We need 200,000 a year of the middle part of a hobby servo's case, which carries the works and must pass a 41 x 21 mm cut-out; x is from mid-length, heights are from its seam with the top case. Under it, faces at -2.0, hang a 16 x 17 mm motor at x = -10.4 (boss 4.5, polarity hole 1.6 at x = -15.9, two M1.6 threads 11 apart, 3.55 pinion up to +1.7) and an 11 mm square potentiometer at x = 10.2 (bush 5.0, shaft 3.0, ear for a 2 mm screw from below at x = 2.3, its top at -5.5), with a board at -20 and a cover from -20.9, whose lip, like the lead grommet, reaches up to -20.3. Above stand 1.5 mm gear pins at x = -1.4, carrying a 15.6 mm gear at +0.6, and x = -10.7, carrying a gear with a 7.7 mm hollow up to +5.45 and a collar in it that rides at +4.85, plus a 6 mm bore bearing at x = 10.2, +2.4 to +4.9, loaded 100 N sideways; four 2 mm screws pass through on 36 x 16 mm.

Everything hangs from or stands on one level, so I make that a 1.3 mm deck across a box with 1.1 mm walls, moulded in glass-filled nylon for stiff gear centres. The mould pulls straight up and down.

The second pin falls over the motor pinion. A 7.0 mm dome bridges the pinion and holds the pin, and fits inside the gear's hollow. Its side is scalloped to 7.95 mm from the first pin, so the 15.6 mm gear drops straight down and still reaches the pinion.

The bearing sits on a hollow post, 5.98 mm across, with the potentiometer's shaft inside. At 100 N its foot sees about 11 MPa. Below, a ring centres the motor's boss and a peg enters its polarity hole, so it can't go in reversed. Two cheeks hold the potentiometer square. The long screw holes widen both ways from a waist, where two core pins meet.

CAD program (CadQuery, mm):

```python
"""Middle case. z = 0 lies 26.5 below the seam with the top case; x is from mid-length."""

import math
import cadquery as cq

case_l = 40.7
case_w = 20.5
corner_r, edge_r, blend_r = 0.8, 0.3, 0.2
wall_draft = 0.5
cover_z, lower_seam_z, seam_z = 2.0, 5.6, 26.5
seam_chamfer = 0.1
panel_w, panel_t = 17.4, 0.15  # raised end panels of the middle case
body_l = case_l - 2 * panel_t
cover_l = 40.3
wall = 1.1
rib_t = 0.9
inside_r = 0.4
fit, mould_play, lead_in = 0.05, 0.1, 0.2  # overlap of the lead-in cone with the pilot hole; play a side where moulded faces stay clear; chamfer at seats
snug, crush = 0.01, 0.02  # a side: play at the motor's and the potentiometer's pilots; squeeze on locating ribs
lip_l, lip_w, lip_r, lip_t = 39.2, 19.1, 0.5, 0.4
deck_z, lip_z, cover_lip_z = 26.9, 27.3, 6.2
deck_t = 1.3
dimple_at, dimple_d, dimple_depth = (7.7, -5.8), 2.4, 0.3
seat_z = 24.5  # motor and potentiometer bear here
screw_l, screw_w = 36.0, 16.0
screw_hole_d, screw_pilot_d, screw_boss_r = 2.3, 1.7, 2.1
screw_waist_z = 21.0  # the two core pins of each long hole meet here
pot_pilot_z = 26.0
ledge_xs, ledge_y = (-4.9, 13.0), 7.9  # ribs that hold the board
cradle_y = 6.6
wheel_1_tip_d = 15.6
output_x = 10.2
centre_x = output_x - 11.6
end_x = centre_x - 9.3
motor_x = centre_x - 9.0
collar_h = 0.2
gear_1_z = deck_z + collar_h
gear_2_z = 28.15
drum_h = 5.0
drum_roof = 1.2
pin_top_z = 36.9
centre_pin_l = 11.8
end_pin_l = 7.8
pin_press_d = 1.49
pin_boss_d = 3.6
pin_lead_in = 0.1
dome_d, dome_ceiling_z, scallop_r = 7.0, 28.4, wheel_1_tip_d / 2 + 0.15
scar_h = 0.5  # the most that a pin gate's scar stands proud
scar_room = scar_h + mould_play
dome_z = gear_2_z + drum_h - drum_roof - scar_room
gate_1_r = 2.3
bearing_bore = 6.0
bearing_t = 2.5
bearing_press = 0.02
lower_bearing_z = 28.9
abutment_d = 6.8
relief_t = 0.2
motor_l = 17.0
motor_boss_d = 4.5
peg_x, peg_d, peg_l = -5.5, 1.4, 1.6  # a peg of the deck enters the one hole in the motor's face, and so fixes its polarity
motor_screw_pitch = 11.0
motor_screw_hole_d = 1.8
motor_screw_z, motor_spot_d, motor_pad_w = 26.5, 3.5, 4.0
pot_w = 11.0
pot_h = 5.0
pot_bush_d = 5.0
pot_seat_d = 7.6
pot_shaft_d = 3.0
pot_ear_x, pot_ear_t, pot_boss_d = -7.9, 1.5, 4.3
cheek_l, cheek_z = 7.0, 22.5  # walls of the middle case that hold the body square
pot_ear_z = seat_z - pot_h
board_gap = 1.0  # air between its copper and the motor, whose tags take up any error in length before they are soldered
board_z = seat_z - motor_l - board_gap
floor_z = cover_z + wall
notch_w, notch_h = 6.0, cover_lip_z - floor_z
lead_z = floor_z + notch_h / 2
flange_t = 1.8
neck_l = wall
grommet_x = cover_l / 2 - neck_l
jaw_t = 0.8
jaw_y = 1.5
slope = math.tan(math.radians(wall_draft))
screw_places = [(i * screw_l / 2, j * screw_w / 2) for i in (-1, 1) for j in (-1, 1)]
motor_screw_places = [(motor_x, j * motor_screw_pitch / 2) for j in (-1, 1)]


def level(z, x=0, y=0):
    return cq.Workplane("XY", origin=(x, y, z))


def edges_at(part, z):
    """The edges that lie flat at height z."""
    return part.edges().filter(lambda e: abs(e.BoundingBox().zmin - z) + abs(e.BoundingBox().zmax - z) < 1e-3)


def rounded(length, width, radius):
    return cq.Sketch().rect(length, width).vertices().fillet(radius).reset()


def cone(bottom_r, top_r, height, x, y, z):
    """An upright cone whose bottom is centred on x, y, z."""
    return cq.Solid.makeCone(bottom_r, top_r, height, cq.Vector(x, y, z))


def rib(length, width, height, x, y, z):
    """A rib whose bottom is centred on x, y, z, and which widens upwards by the wall draft."""
    spread = 2 * slope * height
    return (
        level(z, x, y)
        .rect(length, width)
        .workplane(offset=height)
        .rect(length + spread, width + spread)
        .loft(ruled=True)
    )


def room_outline(length, width):
    """The room in a case piece, with a screw boss left in each corner."""
    return (
        cq.Sketch()
        .rect(length, width)
        .rarray(length, width, 2, 2)
        .rect(length - screw_l + 2 * screw_boss_r, width - screw_w + 2 * screw_boss_r, mode="s")
        .reset()
        .vertices(">X or <X or >Y or <Y")
        .fillet(inside_r + blend_r)
        .reset()
        .vertices(cq.selectors.BoxSelector((-screw_l / 2, -screw_w / 2, -1), (screw_l / 2, screw_w / 2, 1)))
        .fillet(screw_boss_r)
        .reset()
    )


def middle_case_skin():
    height = seam_z - lower_seam_z
    skin = level(lower_seam_z).placeSketch(rounded(body_l, case_w, corner_r)).extrude(height, taper=wall_draft)
    # Raised end panels
    skin = skin.union(level(lower_seam_z).rect(case_l, panel_w).extrude(height, taper=wall_draft))
    # The seam is a fine groove
    skin = edges_at(skin, seam_z).filter(lambda e: abs(e.Center().y) > lip_w / 2).chamfer(seam_chamfer)
    # Stepped lip round the gear deck
    skin = skin.union(level(seam_z).placeSketch(rounded(lip_l, lip_w, lip_r)).extrude(lip_z - seam_z))
    skin = edges_at(skin, lip_z).fillet(blend_r)
    return skin.cut(
        level(deck_z).placeSketch(rounded(lip_l - 2 * lip_t, lip_w - 2 * lip_t, lip_r)).extrude(lip_z - deck_z)
    )


under_z, pot_boss_x = deck_z - deck_t, output_x + pot_ear_x
middle = middle_case_skin()

# Room for motor, potentiometer and board
middle = middle.cut(
    level(lower_seam_z)
    .placeSketch(room_outline(body_l - 2 * wall, case_w - 2 * wall))
    .extrude(under_z - lower_seam_z, taper=wall_draft)
    .faces(">Z")
    .edges()
    .fillet(inside_r)
)

# Rebate for the lip of the bottom cover
middle = middle.cut(
    level(lower_seam_z)
    .placeSketch(rounded(lip_l + 2 * mould_play, lip_w + 2 * mould_play, lip_r + mould_play))
    .extrude(cover_lip_z - lower_seam_z)
)

# Ribs down to the board; the first pair also guides the motor in
for x, y in zip(ledge_xs, (cradle_y, ledge_y)):
    rib_w = case_w / 2 - wall + 0.2 - y
    for rib_y in (y + rib_w / 2, -y - rib_w / 2):
        middle = middle.union(rib(rib_t, rib_w, under_z - board_z, x, rib_y, board_z))

# Two ribs on the end wall press on the grommet
jaw_l = flange_t + edge_r
for y in (-jaw_y, jaw_y):
    middle = middle.union(
        rib(jaw_l, jaw_t, under_z - cover_lip_z, grommet_x - flange_t + jaw_l / 2, y, cover_lip_z)
    )

# Motor pad, pin boss and potentiometer seat under the deck, tied by ribs
seat_t = under_z - seat_z
middle = middle.union(
    level(seat_z)
    .moveTo(motor_x, 0)
    .slot2D(motor_screw_pitch + motor_pad_w, motor_pad_w, 90)
    .extrude(seat_t)
    .moveTo(motor_x, 0)
    .circle(dome_d / 2)
    .extrude(seat_t)
    .moveTo((motor_x + peg_x + centre_x) / 2, 0)
    .slot2D(centre_x - motor_x - peg_x + 2 * peg_d, 2 * peg_d)
    .extrude(seat_t)
    .moveTo(centre_x, 0)
    .circle(pin_boss_d / 2)
    .extrude(seat_t)
    .moveTo((centre_x + output_x) / 2, 0)
    .rect(output_x - centre_x, rib_t)
    .extrude(seat_t)
    .moveTo(output_x, 0)
    .circle(pot_seat_d / 2)
    .extrude(seat_t)
    .moveTo(output_x, 0)
    .rect(rib_t, case_w - 2 * wall)
    .extrude(seat_t)
)

# Peg that clocks the motor
middle = middle.union(cone(peg_d / 2 - lead_in, peg_d / 2, peg_l, motor_x + peg_x, 0, seat_z - peg_l))

# Two cheeks grip the potentiometer's flanks
y = pot_w / 2 - crush
middle = middle.union(
    cq.Workplane("YZ", origin=(output_x, 0, 0))
    .polyline([(y, under_z), (y, cheek_z + edge_r), (y + edge_r, cheek_z), (y + rib_t, cheek_z), (y + rib_t + mould_play, under_z)])
    .close()
    .extrude(cheek_l / 2, both=True)
    .mirror("XZ", union=True)
)

# Boss for the potentiometer's screw
boss_z = pot_ear_z + pot_ear_t
middle = middle.union(cone(pot_boss_d / 2 - 0.1, pot_boss_d / 2, under_z - boss_z, pot_boss_x, 0, boss_z))
# Pilot hole for a thread-forming screw that enters from below
depth = pot_pilot_z - boss_z
middle = middle.cut(cone(screw_pilot_d / 2, screw_pilot_d / 2 - slope * depth, depth, pot_boss_x, 0, boss_z))
middle = middle.cut(cone(screw_pilot_d / 2 + lead_in, screw_pilot_d / 2 - fit, 2 * lead_in, pot_boss_x, 0, boss_z))

# Dome over the motor pinion; gear 2 rides on its top
dome_h = dome_z - deck_z
middle = middle.union(cone(dome_d / 2, dome_d / 2 - 0.08, dome_h, end_x, 0, deck_z))
middle = edges_at(middle, dome_z).fillet(blend_r)
# Its side is scalloped from top to foot, so that gear 1 drops straight onto its pin
middle = middle.cut(cone(scallop_r, scallop_r + slope * dome_h, dome_h, centre_x, 0, deck_z))
middle = middle.union(level(deck_z, centre_x).circle(pin_boss_d / 2).extrude(collar_h))

# The pilot for the motor's boss, running on up into the dome
height = dome_ceiling_z - seat_z
pilot_r = motor_boss_d / 2 + 2 * snug
middle = middle.cut(cone(pilot_r, pilot_r - slope * height, height, motor_x, 0, seat_z))

# Groove round the collar, in which the gate scars of gear 1 run
middle = middle.cut(
    level(deck_z, centre_x)
    .circle(2 * gate_1_r - pin_boss_d / 2)
    .circle(pin_boss_d / 2)
    .extrude(collar_h - scar_room)
)

# Dimple beside the output post
middle = middle.cut(cone(dimple_d / 2 - dimple_depth, dimple_d / 2, dimple_depth, *dimple_at, deck_z - dimple_depth))

# Blind push fits for the gear pins
for x, top_z, length in ((centre_x, gear_1_z, centre_pin_l), (end_x, dome_z, end_pin_l)):
    middle = middle.cut(level(top_z, x).circle(pin_press_d / 2).extrude(-(top_z - pin_top_z + length)))
    middle = middle.cut(cone(pin_press_d / 2, pin_press_d / 2 + pin_lead_in, pin_lead_in, x, 0, top_z - pin_lead_in))

# Hollow post for the lower bearing, with the potentiometer's pilot beneath
post_z = lower_bearing_z + bearing_t - relief_t
middle = middle.union(level(deck_z, output_x).circle(abutment_d / 2).extrude(lower_bearing_z - deck_z))
middle = middle.union(level(deck_z, output_x).circle((bearing_bore - bearing_press) / 2).extrude(post_z - deck_z))
middle = edges_at(middle, post_z).chamfer(lead_in)
middle = middle.cut(level(seat_z, output_x).circle(pot_bush_d / 2 + snug).extrude(under_z - seat_z))
middle = middle.cut(cone(pot_shaft_d / 2 + 0.3, pot_shaft_d / 2 + 0.2, post_z - seat_z, output_x, 0, seat_z))

# Motor screws, in spot faces
middle = (
    middle.copyWorkplane(level(deck_z))
    .pushPoints(motor_screw_places)
    .cboreHole(motor_screw_hole_d, motor_spot_d, deck_z - motor_screw_z, deck_z - seat_z)
)

# Case screws
up, down = lip_z - screw_waist_z, screw_waist_z - cover_lip_z
for x, y in screw_places:
    middle = middle.cut(cone(screw_hole_d / 2, screw_hole_d / 2 + slope * up, up, x, y, screw_waist_z))
    middle = middle.cut(cone(screw_hole_d / 2 + slope * down, screw_hole_d / 2, down, x, y, cover_lip_z))

# The skirt is notched for the grommet
middle = middle.cut(level(lead_z, case_l / 2).box(4 * wall, notch_w, notch_h))

result = middle
```
